- In an inverter's wet air duct a fan blows sideways under a row of finned chokes. This part makes the air that turns upward pass between their fins. It also ties the duct's upper side walls, which hang from its top with their front and rear edges free, to its back.
- Datum: x from the back's outer face, y from the middle, z from the side walls' lower edges.
- The duct is 1.5 mm aluminium 5052. Inner faces: back x 1.5, flat to y ±293 and running on below z 0; sides y ±293.5, from x 0 to 104.
- Nuts 7.9 mm across stand 2 mm inward on each side wall at x 10 and 91, z 10.5. The left pair helps hold a 1 kg fan unit.
- The chokes reach to y ±249.5. Their upright fins run from z 0 to 66, with tips at x 30.
- The sealed box's back lies at x 105.
- Outdoors, with rain and hosing; 4,000 a year.

Air takes the easiest way, which here is the 28.5 mm gap between the duct's back and the fin tips. A shelf at the fins' lower ends closes that gap. At its front a leg rises 29 mm, 1.5 mm off the tips, and holds the air between the fins over the first part of their 66 mm.

Beside the row, two wings start at y ±251.5, 2 mm from the chokes, and reach to 1.5 mm from the box. Without them the air would slip round the ends.

The same sheet ties the walls. A 19 mm lip, 560 mm long, lies on the back's flat part, and a tab of 62×19 mm lies on each side wall. The tabs run from x 20 to 82 and so fit between the nuts.

I take 1.5 mm 5052-H32, the duct's own alloy and gauge, which suits spot welding. It is laser cut and needs four straight folds.

The model, in CadQuery:

```python
"""Baffle."""

import math
import cadquery as cq

THIN = 1.5
BOX_R = 15
BACK_X = 105
BOX_W = 590
SIDE_Y = BOX_W / 2
BAFFLE_H = 29
BAFFLE_PLAY = 1.5
BAFFLE_WING = 251.5
WELD_LIP, LEG_TAB_XS, TAB_R = 19, (20, 82), 3
BOOST_DEEP, BOOST_FIN = 56, 16
POT_WALL = 3


def bent(plane, path, t, r):
    """The section of sheet t thick, bent to the inside radius r along the middle line path."""
    (x0, _), (x, y), (_, y1) = path  # along the first axis, then along the second
    u, v = math.copysign(1, x0 - x), math.copysign(1, y1 - y)
    bend_x, bend_y = x + u * (r + t / 2), y + v * (r + t / 2)
    outer_x, outer_y = x - u * t / 2, y - v * t / 2
    inner_x, inner_y = x + u * t / 2, y + v * t / 2
    return (
        plane.moveTo(x0, outer_y)
        .lineTo(bend_x, outer_y)
        .tangentArcPoint((outer_x, bend_y), relative=False)
        .lineTo(outer_x, y1)
        .lineTo(inner_x, y1)
        .lineTo(inner_x, bend_y)
        .tangentArcPoint((bend_x, inner_y), relative=False)
        .lineTo(x0, inner_y)
        .close()
    )


skin, fold, side, (rear_x, front_x) = THIN / 2, 2 * THIN, SIDE_Y - THIN, LEG_TAB_XS
face, edge = BACK_X - BOOST_DEEP - POT_WALL - BOOST_FIN - BAFFLE_PLAY, THIN + fold

shelf = cq.Workplane("XY", origin=(edge, 0, 0)).box(
    BACK_X - BAFFLE_PLAY - edge, 2 * (side - fold), THIN, centered=(False, True, False)
)
opening = cq.Workplane("XY", origin=(face - fold, 0, 0)).box(
    BACK_X, 2 * BAFFLE_WING, THIN, centered=(False, True, False)
)
baffle = shelf.cut(opening).edges("|Z").fillet(TAB_R)

for x, s, high, half in (
    (THIN + skin, 1, THIN - WELD_LIP, SIDE_Y - BOX_R),
    (face - skin, -1, BAFFLE_H, BAFFLE_WING - 2 * TAB_R),
):
    path = [(x + s * fold, skin), (x, skin), (x, high)]
    baffle = baffle.union(bent(cq.Workplane("XZ"), path, THIN, THIN).extrude(half, both=True))

for s in (-1, 1):  # tabs on the duct's side walls
    path = [(s * (side - skin - fold), skin), (s * (side - skin), skin), (s * (side - skin), WELD_LIP)]
    tab = bent(cq.Workplane("YZ").workplane(offset=rear_x), path, THIN, THIN).extrude(front_x - rear_x)
    baffle = baffle.union(tab)

result = baffle
```
